Under a robotic mower, a screwed plastic hatch closes the battery bay, and this gasket must keep out hose jets and wet grass, also after the hatch has been opened for a new battery. From the rear axle (x back, y right), the bay's opening runs from x=-74 to 60 and y=±39.5, a steel strap across it at x=0 reaches y=±55, and the hatch's screws stand at (-86,±40), (-10,±66) and (72,±40), each on a pad 7.4 mm across that holds the hatch 2 mm off the flat floor. A rim on the hatch, with its inner face at x=-81.9 and 67.9 and y=±61.9, reaches up to the floor; it holds the gasket in place and keeps a hose's jet off it. The hatch bends easily between its screws, and one gasket is needed for each of 30,000 mowers a year.

The ring has to pass outside the strap and inside the screws; then no screw crosses the seal. Its outside is 149 x 123 mm with 9 mm corners. At 5 mm wide, its inner edge lies at y = ±56.5, which clears the strap's ends by 1.5 mm, and its outer edge lies 0.4 mm inside the hatch's rim, which also keeps it clear of the screws' pads.

The hatch is thin, and solid rubber would bow it open between the screws. Closed-cell EPDM sponge needs little force and does not soak up water. I take it 3 mm thick: the pads stop the hatch at 2 mm, so beside the screws it is squeezed by a third, however hard they are tightened. It springs back when the hatch is opened, but after years of squeeze only in part, so a new gasket is fitted with each new battery.

A flat ring of even thickness can be cut from sheet with a steel-rule die, which costs far less than a mould. The piece cut from the middle is large enough for smaller parts.

CAD program (FreeCAD, mm):

```python
"""Hatch gasket."""

import FreeCAD as App
import Part
from FreeCAD import Vector

HATCH_GASKET = (-81.5, 67.5, -61.5, 61.5, 9)
GASKET_T = 3
GASKET_W = 5


def prism(corners, z0, z1, inset=0.0):
    """The block with rounded upright edges, its sides moved inward by inset."""
    x0, x1, y0, y1, r = corners
    block = Part.makeBox(x1 - x0 - 2 * inset, y1 - y0 - 2 * inset, z1 - z0,
                         Vector(x0 + inset, y0 + inset, z0))
    upright = [e for e in block.Edges if e.BoundBox.ZLength > (z1 - z0) / 2]
    return block.makeFillet(r - inset, upright)


corners = HATCH_GASKET
t = GASKET_T

sheet = prism(corners, 0, t)
opening = prism(corners, 0, t, GASKET_W)

result = sheet.cut(opening)
Part.show(result)
```
